- Closes a drone's wing just ahead of the aileron, and ties upper and lower skin together along the cut.
- Datum: the aileron's hinge line, measured outboard from the inner face of the rib that carries the hinge.
- That rib is 4 mm thick. The wing tip begins at 469 mm.
- The aileron's nose sweeps a radius of 8.8 mm about the hinge, ±20°.
- Clear height between the skins, 11 mm ahead of the hinge: 21.7 mm at the inner end, 19.9 at the outer, changing evenly.
- Skins of 0.75 mm ASA end here and are bonded to it.
- Only air load; dust and sun reach the rear face.
- Yearly need: 80, with two in each drone.

Two thin skin edges need a straight web between them. Plywood 3 mm thick gives each edge a strip to bond to, and the laser cuts the taper directly. The exposed face is painted.

Its rear face stands 10.8 mm ahead of the hinge. The aileron's nose sweeps 8.8 mm, so 2 mm stays free at every angle, enough for paint and dust without opening a wide slot to the air.

The web starts at the hinge rib's outer face and is 463 mm long, which leaves about 2 mm before the tip, so the tip can seat on the wing itself. Its height runs from about 21.5 to 19.7 mm, which leaves a glue line of 0.1 mm at each skin along the rear face. The skins part toward the front and the laser cuts the edges square, so at the front face the glue line opens to as much as 0.65 mm at the upper skin and 0.4 mm at the lower. Bond it with thickened epoxy, which fills that wedge. I leave it without holes: it is light already, and it shuts the wing.

The model, in build123d:

```python
"""False spar. Closes the wing ahead of the aileron. Drawn from behind, along the hinge.

x runs outboard from the hinge rib's inner face, y up from the hinge line. On the right wing z = 0 is the front face,
13.8 mm ahead of the hinge; on the left wing it is the rear face, 10.8 mm ahead.
"""

import math
from build123d import *

FACE = {1: "upper", -1: "lower"}
GLUE = 0.1  # bond line
HUB_Y = 415
CAMBER = 0.02  # NACA 24xx
NOSE, CHORD, THICK = -100, 356, 0.16
SECTION_HALF, SECTION_GAP = 260, 3
SECTION_OUT = HUB_Y + SECTION_HALF
ROOT_Y = SECTION_OUT + SECTION_GAP
TIP_Y = 1640
OUTER = ((ROOT_Y, NOSE, CHORD, THICK), (TIP_Y, -20, 220, 0.15), CAMBER)
WEB_T = 3
AILERON = (55, 17.6)
AILERON_Y = 1172
AILERON_RISE = 3
HINGE_GAP = 2
HINGE_RIB_T = 4
WING_SWEEP = math.degrees(math.atan((NOSE + CHORD - sum(OUTER[1][1:3])) / (TIP_Y - ROOT_Y)))
AILERON_SPAN = round(TIP_Y - AILERON_Y - 2)


def spot(place, *point):
    return (place * Pos(*point)).position


def surface(station, camber, face, out=0.0, start=None, end=None):
    """Points (x, z) on the upper (face = 1) or lower side of a NACA four-digit section, out beyond it, from x = start to end."""
    _, nose, chord, thick = station[:4]

    def point(f):
        half = 5 * thick * (0.2969 * f**0.5 - 0.126 * f - 0.3516 * f**2 + 0.2843 * f**3 - 0.1036 * f**4)
        return Vector(nose + f * chord, chord * (camber * (1 - ((f - 0.4) / (0.4 if f < 0.4 else 0.6)) ** 2) + face * half))

    first, last = (0 if start is None else (start - nose) / chord), (1 if end is None else (end - nose) / chord)
    points = []
    for k in range(13):
        f = first + (last - first) * (k / 12) ** (2 if start is None else 1)
        run = (point(f + 1e-5) - point(f - 1e-5)).normalized() if f else Vector(0, face)
        shift = Vector(0, 1 / run.X) if f and k in (0, 12) else Vector(-run.Y, run.X)
        points.append(point(f) + shift * face * out)
    return points


def station_at(panel, y):
    root, tip, _ = panel
    f = (y - root[0]) / (tip[0] - root[0])
    _, nose, chord, depth = (a + (b - a) * f for a, b in zip((*root[:3], root[2] * root[3]), (*tip[:3], tip[2] * tip[3])))
    return y, nose, chord, depth / chord


def skin_height(panel, x, y, face):
    return surface(station_at(panel, y), panel[2], face, 0, end=x)[-1].Y


def hinge_x(y):
    _, nose, chord, _ = station_at(OUTER, y)
    return nose + chord - AILERON[0]


def aileron_place(s):
    """In the wing's axes: on the hinge line at the hinge rib, y along the hinge."""
    return Pos(hinge_x(AILERON_Y), s * AILERON_Y, AILERON_RISE) * Rot(0, 0, s * WING_SWEEP)


AILERON_CUT = -AILERON[1] / 2 - HINGE_GAP


def hinge_axes_point(x, y, face):
    """(x, height) of a wing skin's inside, in the axes of the aileron's hinge."""
    p = spot(aileron_place(1), x, y, 0)
    return Vector(x, skin_height(OUTER, p.X, p.Y, face) - AILERON_RISE - face * GLUE)


ends = (HINGE_RIB_T, AILERON_SPAN + 1)
upper, lower = ([(y, hinge_axes_point(AILERON_CUT, y, face).Y) for y in ends] for face in FACE)
with BuildPart() as spar:
    with BuildSketch():
        Polygon(*lower, *upper[::-1], align=None)
    extrude(amount=WEB_T)

result = spar.part
```
